A screwdriver bit sits loose in the socket of a folding holder. Design the spring that keeps it there, yet lets the fingers pull it out with less than 15 N.

Datum is the pivot axis, x along the socket, and the holder's side face as height 0. The pivot is a 4.95 mm barrel. Between the side face and a 9 mm washer above it there is 0.61 mm before the pivot screw is tightened; the screw can take up 0.15 mm of this as play. A lock bar comes within 4.6 mm of the axis all round, except toward the socket.

From x = 6 to 17.3 a slot 3.4 mm wide opens from the side face into the socket. The bit's flat lies 0.6 mm below the face. It has a notch 0.25 mm deep, centred at x = 14.9, with a 2.3 mm radius. Each end of the bit tapers up to the flat at about 30°. The spring has to swing with the holder. Wet use, with many bit changes. 50,000 a year.

I make the spring as a washer with a finger, so that the pivot holds it and no rivet is needed. The ring is 9 mm across with a 5.1 mm hole. The finger, 3.2 mm wide, lies in the slot and so turns with the holder.

At 14.9 mm a rounded crest dips into the bit's notch. Its slopes are 25° on both sides, so the bit can be pushed in and pulled out. The finger's free end hangs 0.2 mm below the level of the flat, and the bit's taper lifts it as the bit goes in.

On the flat of the bit the finger is bent 0.7 mm over a free length of 10.4 mm. With 0.46 mm strip the strain is 1.5 x 0.46 x 0.7 / 10.4² = 0.45%, which hard 301 stainless springs back from. It presses with about 9 N there. This needs the pivot screw set so that the ring has no play: 0.15 mm left there would let the crest rise 0.3 mm, and the force would fall to about 5 N. I estimate a pull of about 6 N to free the bit, to be tested.

The strip is blanked and bent on a multi-slide, with an inner radius of four thicknesses. Fillets of 1 mm ease the root of the finger.

CAD program (OpenSCAD, mm):

```openscad
// Bit spring, drawn upside down: z = 0 is the face against the washer, and z grows toward the bit.

$fn = 96;

FINGER_T = 0.46;
BORE = 5;
LOOSE_BORE = 5.1;
WASHER_D = 9;
FINGER_W = 3.2;
FINGER_X = 11.6;
FINGER_ANGLE = 25;
FINGER_CREST = 1.55;
FINGER_TAIL = 0.45;
FINGER_R = 4 * FINGER_T;
FINGER_ROOT_R = 1;

FINGER_RUN = FINGER_CREST / tan(FINGER_ANGLE);

eps = 0.1;
arc_steps = 12;

// The side view of a bent spring strip, about its middle line.
middle = FINGER_T / 2;
middle_r = FINGER_R + middle;
crest_x = FINGER_X + FINGER_RUN;
crest_z = middle + FINGER_CREST;
tail_x = FINGER_X + (1 + FINGER_TAIL) * FINGER_RUN;
tail_z = middle + (1 - FINGER_TAIL) * FINGER_CREST;
tail_dx = middle * sin(FINGER_ANGLE);
tail_dz = middle * cos(FINGER_ANGLE);

// Both faces of the strip bend about the same centres.
bend_centre = [FINGER_X - middle_r * tan(FINGER_ANGLE / 2), FINGER_T + FINGER_R];
crest_centre = [crest_x, crest_z - middle_r / cos(FINGER_ANGLE)];

function arc(centre, r, from, to) = [
    for (i = [0 : arc_steps])
        let (a = from + (to - from) * i / arc_steps)
            centre + r * [cos(a), sin(a)]
];

module side_view() {
    start_x = -WASHER_D / 2 - eps;
    polygon(concat(
        [[start_x, 0]],
        arc(bend_centre, FINGER_R + FINGER_T, -90, -90 + FINGER_ANGLE),
        arc(crest_centre, FINGER_R, 90 + FINGER_ANGLE, 90 - FINGER_ANGLE),
        [
            [tail_x - tail_dx, tail_z - tail_dz],
            [tail_x + tail_dx, tail_z + tail_dz]
        ],
        arc(crest_centre, FINGER_R + FINGER_T, 90 - FINGER_ANGLE, 90 + FINGER_ANGLE),
        arc(bend_centre, FINGER_R, -90 + FINGER_ANGLE, -90),
        [[start_x, FINGER_T]]
    ));
}

module top_view() {
    difference() {
        // fillets where the finger leaves the washer
        offset(r = -FINGER_ROOT_R) offset(delta = FINGER_ROOT_R) {
            circle(d = WASHER_D);
            // runs past the tail, which the side view trims
            translate([BORE / 2 + 1, -FINGER_W / 2])
                square([tail_x, FINGER_W]);
        }
        circle(d = LOOSE_BORE);
    }
}

// a washer whose finger catches in a notch of the bit
module spring() {
    intersection() {
        rotate([90, 0, 0])
            linear_extrude(WASHER_D + 2 * eps, center = true)
                side_view();
        translate([0, 0, -eps])
            linear_extrude(crest_z + FINGER_T + eps)
                top_view();
    }
}

spring();
```
